A long, low window is missing from a machine guard. People must see through it, and it must stop a flying piece of bottle glass.

Zero is the lower left corner of the field, where the bars' centre lines cross. The right-hand upright's centre line is at 2,350 mm and the upper bar's at 215 mm. Both uprights and the upper bar have grooves 4.4 mm wide and 10 mm deep, whose floors lie 10 mm inside the centre lines. The lower bar turns a flat back without a groove to the field, 20 mm above zero. Along the middle of that back are three 11 mm holes, at 215, 945 and 1,525 mm, through which the screws of the bars below are tightened. They pierce a 2 mm wall, and under it the bar is hollow. The window is lowered in from above before the upper bar goes on.

The hall is between 5 and 40 °C; assume that it's cut at 20 °C. It is wiped with mild cleaner. One a machine, twelve a year.

Glass splinters rule out glass and acrylic, so I use clear polycarbonate. 4 mm sheet slides in a 4.4 mm groove without rattling much.

Heat decides the length. Polycarbonate grows about 0.065 mm per metre and kelvin, so 2.33 m grow 3.0 mm from 20 to 40 °C. The groove floors are 2,330 mm apart. I saw the pane to 2,326 mm, which leaves 2 mm at each end, 4 in all. It still reaches 8 mm into each groove, and at 5 °C shrinks by only 2.3 mm over its length.

Below there is no groove, so the pane stands on the bar's flat back in a bead of neutral-curing silicone, which holds that edge and seals it. The acetic kind can craze polycarbonate. The three screw holes reach 3.5 mm past the pane on each side and open into the hollow bar, where silicone would sink away. So I first stick aluminium tape over each, once its screw is tight, and run the bead across it. From there to 2 mm under the upper groove's floor it is 183 mm high. It has no holes, from which polycarbonate tends to crack.

The part in OpenSCAD (millimetres):

```openscad
// Right waist pane. Stands on the flat back of the lower bar.

$fn = 96;

DEPTH = 2500;
BAR = 40;
GROOVE_DEPTH = 10;
PANEL_T = 4;
PANEL_PLAY = 2;
GUARD_FRONT = 75;
GUARD_BACK = DEPTH - 75;
WINDOW_Z = 1635;
GATE_Z = 1420;

EDGE = BAR / 2;
FLOOR = EDGE - GROOVE_DEPTH;

us = [GUARD_FRONT, GUARD_BACK];
vs = [GATE_Z, WINDOW_Z];
seat = EDGE;

edge = FLOOR + PANEL_PLAY;

module block(xs, ys, zs) {
    translate([xs[0], ys[0], zs[0]])
        cube([xs[1] - xs[0], ys[1] - ys[0], zs[1] - zs[0]]);
}

module panel() {
    block([edge, us[1] - us[0] - edge],
          [seat, vs[1] - vs[0] - edge],
          [-PANEL_T / 2, PANEL_T / 2]);
}

panel();
```
